In our autosampler a vertical lift rides on a horizontal carriage. Something must also ride along that holds a stripper, the finger which keeps a vial down as the needle leaves it.

Datum: the carriage's top face, on the centreline, under the back edge of the lift's foot; "forward" is toward the vials, "right" as seen from them. The foot is a plate 40 wide and 88 long. Four M4 screws clamp it to the carriage, 27 and 43 mm forward and 11 to either side. An 8 mm bush sits in the foot 70 forward. The stripper ends in a flat face 22 mm right of centre, with M3 threads 96 forward, 24 and 30.5 up. Allow 10 N upward at its tip, on the centreline and 68 mm further forward.

At the end of travel a 6 mm wash tube stands on the centreline, 102 forward and 12 high. Solvent drips here. 800 a year.

The stripper and the lift must move together, so I clamp a thin sheet between the lift's foot and the carriage with the four screws that are there anyway. It is 1.52 mm stainless 304, which stands the solvents, cut by laser and bent once.

At the right the sheet turns up into a cheek, 40 mm long and 42 high, with its inner face 22 mm from the centreline. The stripper's two screws pass through 3.4 mm holes in it. The long lever of the stripper, 68 mm, loads the cheek in its own plane, where it is stiff. Across the sheet the 22 mm offset bends it: 10 x 22 / (40 x 1.52² / 6) = 14 MPa.

The front edge would reach 101 mm forward and touch the wash tube at the end of travel. Left of the cheek it is therefore cut back to 92 mm, which leaves about 5 mm. A 9 mm hole clears the bush.

The model, in FreeCAD:

```python
"""Shoe. Lies under the lift's frame; its cheek carries the stripper."""

import math

import FreeCAD as App
import Part
from FreeCAD import Vector

FLOOR = 22
SHEET = 1.52
SCREW_Y = -70
CARRIAGE_Y = (-90, -60)
CARRIAGE_HOLES = [(x, z) for x in (-11, 11) for z in (32, 48)]
RADIAL_AT = 79
RADIAL_R = 170
LIFT_R = 324
SHOE_Z = FLOOR - CARRIAGE_Y[0]
SHOE_HOLES = [(x, RADIAL_R + RADIAL_AT + z - LIFT_R) for x, z in CARRIAGE_HOLES]
STRIPPER_Z, STRIPPER_R, STRIPPER_X, STRIPPER_HOLES = 133, 228, 22, (3, 9.5)


def block(xs, ys, zs):
    return Part.makeBox(xs[1] - xs[0], ys[1] - ys[0], zs[1] - zs[0], Vector(xs[0], ys[0], zs[0]))


def cheek(x0, x1, height, t, y0, y1):
    """Sheet with a square bend of inner radius t, from x0 out to x1 and up to height."""
    cx, cz = x1 - 2 * t, 2 * t  # centre of the bend

    def point(x, z):
        return Vector(x, y0, z)

    def bend(r, start, end):
        middle = point(cx + r * math.sqrt(0.5), cz - r * math.sqrt(0.5))
        return Part.Arc(start, middle, end).toShape()

    section = Part.Wire([
        Part.makeLine(point(x0, 0), point(cx, 0)),
        bend(2 * t, point(cx, 0), point(x1, cz)),
        Part.makeLine(point(x1, cz), point(x1, height)),
        Part.makeLine(point(x1, height), point(x1 - t, height)),
        Part.makeLine(point(x1 - t, height), point(x1 - t, cz)),
        bend(t, point(x1 - t, cz), point(cx, t)),
        Part.makeLine(point(cx, t), point(x0, t)),
        Part.makeLine(point(x0, t), point(x0, 0)),
    ])
    return Part.Face(section).extrude(Vector(0, y1 - y0, 0))


y = STRIPPER_R - LIFT_R
shoe = block((-20, 17), (y - 5, 0), (0, SHEET))
shoe = shoe.cut(block((-20, 8), (y - 5, y + 4), (0, SHEET)))  # clears the wash well
shoe = shoe.fuse(cheek(17, STRIPPER_X + SHEET, 42, SHEET, -61, y - 5)).removeSplitter()

bores = [Part.makeCylinder(4.5 / 2, SHEET, Vector(u, v, 0)) for u, v in SHOE_HOLES]
bores.append(Part.makeCylinder(9 / 2, SHEET, Vector(0, SCREW_Y, 0)))
bores += [
    Part.makeCylinder(3.4 / 2, 5, Vector(20, y, STRIPPER_Z - SHOE_Z + z), Vector(1, 0, 0))
    for z in STRIPPER_HOLES
]
shoe = shoe.cut(bores).removeSplitter()

result = shoe
Part.show(result)
```
